Inside a linear guide carriage, unloaded 6.35 mm steel balls return through a straight bore in the steel body. This part lines the bore: it guides the balls quietly and gives them oil between greasings, which are half a year apart.

The bore is 9.0 in diameter and 80.6 long. At each end a plastic spigot reaches 1.5 mm into it, with a 6.8 mm hole for the balls. The part is trapped between the two spigots. Balls push each other through at up to 0.75 m/s with next to no side load. It should hold at least 0.5 cm³ of oil. Temperature is 5 to 50 °C, assembly at 20 °C. We need 40,000 a year, two for each carriage.

A lining that stores oil and slides well against steel points to porous UHMW-PE. It comes as tube, so the work is only cutting to length, countersinking and soaking.

The outside is 8.9, a slip fit with 0.1 in the bore. The inside is 6.8, the same as the spigots, so balls meet no step and have 0.45 of room. That leaves a wall of 1.05 and a volume of 2.0 cm³; with just under a third of it filled, it holds 0.6 cm³ of oil.

Warmth sets the length. Between spigots there are 77.6 mm. A sleeve of 77.0 grows 0.0002 × 77 × 30 = 0.46 mm by 50 °C, inside its 0.6 of play. Both ends of the hole have a 0.25 lead-in for balls that arrive off centre.

CAD program (FreeCAD, mm):

```python
"""Oil sleeve."""

import FreeCAD as App
import Part
from FreeCAD import Vector

BODY_L = 80.6
TRACK_D = 6.8
BORE_D = 9
LEAD_IN = 0.25
SLEEVE_D, SPIGOT_L, SLEEVE_END_PLAY = BORE_D - 0.1, 1.5, 0.6  # the sleeve has room to grow when warm
SLEEVE_L = BODY_L - 2 * SPIGOT_L - SLEEVE_END_PLAY

base = Vector(0, 0, -SLEEVE_L / 2)
sleeve = Part.makeCylinder(SLEEVE_D / 2, SLEEVE_L, base)
sleeve = sleeve.cut(Part.makeCylinder(TRACK_D / 2, SLEEVE_L, base))

bore_edges = [
    e for e in sleeve.Edges
    if isinstance(e.Curve, Part.Circle) and abs(e.Curve.Radius - TRACK_D / 2) < 1e-6
]
result = sleeve.makeChamfer(LEAD_IN, bore_edges)
Part.show(result)
```
